Outer side cover of an outdoor cabinet; 200 a year. Large injection moulds are too dear. Millimetres: x from the end face, z from the ground, w from the middle plane.

- Steel frame's outer face: w 273. Swinging links begin at w 331.
- End face: x 0 up to z 474, x 12 above z 503.
- Bottom edge clears feet at z 88. Top seam: z 790, rising 1.5° toward +x.
- Tower front: through x 200, z 520, leaning back 2.5°. Behind this face lie 2 mm of sheet and a 5 mm foam gasket, into which the cover's edge presses.
- From there the rim falls 2.4° to x 968. A hood seal presses on it with 8 kPa between w 298 and 310; a gutter, open inside w 298, reaches out to w 300.5 behind the cover, 7 to 57 mm below the rim, and its spout crosses the nose joint at z 437.
- Nose joint: (820, 89.5) to (968, 360), then upright to the rim.
- Openings: 56 housing at (840, 238); 32 stud at (927, 394); grille window (598, 464), (694, 276), (819, 274), (748, 458), corners R8.
- Fixing: seven bosses on the frame, 28 mm across, bonded to the cover's inner face on 4 mm of elastic adhesive.
- Rain, sun, -15 to +40 °C; rounded appearance.

A cover almost a metre long, rounded both ways and needed 200 times a year, suits thermoforming: one tool and a router trim. ASA stands sun and takes paint. The wall is drawn 3 mm thick. The returns stretch the sheet by about a quarter in area, so it must start at 4 mm, which leaves 3.2 mm on average and less in the corners.

- The edges turn inward as returns to w 274, 1 mm off the frame. They stiffen the free edges and close the seams. They have 3° of draft to leave the tool and a 7 mm outer radius.
- Along the rim, and down the nose joint to z 420, the return is trimmed at w 298 to leave the gutter open and let its spout pass.
- From x 248 on, a bead brings the rim out to w 311, past the seal's outer edge. Beside the tower, up to x 218, the rim stays at w 306, 4 mm short of that edge. The edge radius leaves only about 6 mm of the seat flat, and about 1 mm beside the tower, so the seal must be soft.
- The holes are 60 and 36 mm, 2 mm clear all round the housing and stud, so the skin can grow in the sun; sealant fills the gaps.
- The side stands at w 306, with a raised pad at w 320 toward the end face.

The part in build123d (millimetres):

```python
"""Near skin: the side cover at negative y, so w is -y."""

import math
from functools import cache
from build123d import *

PIVOT_A = (840, 238)
PIVOT_B = (927, 394)
FLOOR_Z = 88
RIM_X, RIM_Z, RIM_FALL = 200, 520, 2.4  # the rim starts at the tower's front and falls toward the nose
TOWER_X = 12
TOWER_W = 306
TOWER_LEAN = 2.5
SHOULDER_Z, TOWER_FOOT_Z, SEAM_Z, SEAM_RISE = 474, 503, 790, 1.5
PAD_W, KEEL_W, CORNER_R = 320, 298, 18
SKIN, SKIN_EDGE_W, SKIN_DRAFT, SKIN_EDGE_R, SKIN_SPARE = 3, 274, 3, 7, 6
BEAD_W, BEAD_X, FLANK_BLEND = 311, (218, 248), 6  # a bead runs along the rim
GUTTER_W = 298
RIM_CUT_Z = 420
VENT_R = 8
FLANK_ROWS = [  # level, its fall, its shift for each mm inward, end face x, half width at the corner and beside the tower's front,
    #             then (x, half width) where the raised pad ends and where the plain side begins
    (70, 0, 0, 0, KEEL_W, KEEL_W, (470, KEEL_W), (535, KEEL_W)),
    (102, 0, 0.25, 0, KEEL_W, KEEL_W, (470, KEEL_W), (535, KEEL_W)),
    (142, 0, 0.25, 0, PAD_W, PAD_W, (465, PAD_W), (530, 300)),
    (224, 0, 0, 0, PAD_W, PAD_W, (498, 317), (563, TOWER_W)),
    (SHOULDER_Z, 3, -0.2, 0, PAD_W, PAD_W, (368, 316), (440, TOWER_W)),
    (TOWER_FOOT_Z, RIM_FALL, 0, TOWER_X, TOWER_W, TOWER_W, (400, TOWER_W), (470, TOWER_W)),
    (TOWER_FOOT_Z + 13, RIM_FALL, 0.15, TOWER_X, TOWER_W, BEAD_W, (400, BEAD_W), (470, BEAD_W)),
    (840, RIM_FALL, 0, TOWER_X, TOWER_W, BEAD_W, (400, BEAD_W), (470, BEAD_W))]
SKIN_FOOT_Z = FLOOR_Z + 1.5  # clear of the feet
SKIN_NOSE = [(820, SKIN_FOOT_Z), (968, 360)]
NOSE_X = 997
VENT = [(598, 464), (694, 276), (819, 274), (748, 458)]
HOUSING_D = 56
SKIN_HOLES = {PIVOT_A: HOUSING_D + 4, PIVOT_B: 36}


def tan(degrees):
    return math.tan(math.radians(degrees))


def rim_z(x):
    return RIM_Z - (x - RIM_X) * tan(RIM_FALL)


def front_x(z):
    return RIM_X - (z - RIM_Z) * tan(TOWER_LEAN)


def block(x, y, z, mode=Mode.ADD):
    """A box between pairs of coordinates."""
    with Locations((sum(x) / 2, sum(y) / 2, sum(z) / 2)):
        Box(abs(x[1] - x[0]), abs(y[1] - y[0]), abs(z[1] - z[0]), mode=mode)


def outline(points, radius=0):
    """A polygon face, its corners rounded."""
    with BuildSketch() as sketch:
        Polygon(*points, align=None)
        if radius:
            fillet(sketch.vertices(), radius)
    face = sketch.face()
    return face if face.normal_at().Z > 0 else -face


def eased(points, reach):
    """Control points of a polyline's straight runs, and of the parabolas that round its corners."""
    stations = [points[0]]
    for a, b, c in zip(points, points[1:], points[2:]):
        stations += [b + (a - b).normalized() * reach, b, b + (c - b).normalized() * reach]
    return stations + [points[-1]]


def flank(inset):
    """The near side's raised pad, hip, shoulder and bead as one smooth surface, which turns the corner to the end face."""
    rows, draft = [], tan(SKIN_DRAFT)
    for z, fall, shift, end_x, w, bead_w, pad, plain in FLANK_ROWS:
        x, back = end_x + inset, SKIN_EDGE_W - SKIN_SPARE - 1
        face = [Vector(u, inset - v) for u, v in ((end_x + CORNER_R, w), (BEAD_X[0], w), (BEAD_X[1], bead_w), pad, plain, (1000, plain[1]))]
        row = [Vector(x - (w - CORNER_R - back) * draft, -back), Vector(x, CORNER_R - w), Vector(x + (CORNER_R - inset) * draft, inset - w), *eased(face, 2 * FLANK_BLEND)]
        rows.append([(Pos(0, 0, z + shift * inset) * Rot(0, fall, 0) * Pos(point)).position for point in row])
    net = [eased(column, FLANK_BLEND) for column in zip(*rows)]
    spans = lambda count: [slice(k + a, k + b) for k in range(0, count - 1, 3) for a, b in ((0, 2), (1, 4))][:-1]
    return Shell([Face.make_bezier_surface([column[v] for column in net[u]]) for u in spans(len(net)) for v in spans(len(net[0]))])


@cache
def skin_body(inset):
    """The near skin as a solid, which runs on past its trimmed edge."""
    knee = (RIM_X - 5, RIM_Z)
    corners = [(-40, SKIN_FOOT_Z), *SKIN_NOSE, (SKIN_NOSE[1][0], rim_z(SKIN_NOSE[1][0])), knee,
               (front_x(SEAM_Z) - 5, SEAM_Z + 170 * tan(SEAM_RISE)), (-40, SEAM_Z - 50 * tan(SEAM_RISE))]
    with BuildPart() as blank:
        with BuildSketch(Plane.XZ.offset(SKIN_EDGE_W - SKIN_SPARE)) as sketch:
            add(outline(corners))
            offset(amount=(SKIN_SPARE + 1) * tan(SKIN_DRAFT) - inset, kind=Kind.INTERSECTION)
            hollow = sketch.vertices().sort_by_distance(knee)[0]
            fillet([v for v in sketch.vertices() if v.X > 0 and v != hollow], 14 - inset)
            fillet(sketch.vertices().sort_by_distance(knee)[0], 4 + inset)
        extrude(amount=70, taper=SKIN_DRAFT)
    with BuildPart() as body:
        add(max(blank.solid().split(flank(inset), keep=Keep.ALL), key=lambda solid: solid.center().Y))
        outer = body.faces().filter_by(GeomType.BEZIER)
        returns = (body.faces() - outer).filter_by(lambda f: f.normal_at().Y < 0.5)
        fillet(sorted(set(outer.edges()) & set(returns.edges()), key=lambda e: tuple(e.center())), SKIN_EDGE_R - inset)
    return body.part


@cache
def make_near_skin():
    with BuildPart() as skin:
        add(skin_body(0))
        split(bisect_by=Plane.XZ.offset(SKIN_EDGE_W))
        add(skin_body(SKIN), mode=Mode.SUBTRACT)
        block((RIM_X, NOSE_X), (0, -GUTTER_W), (RIM_CUT_Z, RIM_Z + 20), Mode.SUBTRACT)
        with BuildSketch(Plane.XZ.offset(GUTTER_W)):
            add(outline(VENT, VENT_R))
            for middle, diameter in SKIN_HOLES.items():
                with Locations(middle):
                    Circle(diameter / 2)
        extrude(amount=30, mode=Mode.SUBTRACT)
    return skin.part


result = make_near_skin()
```
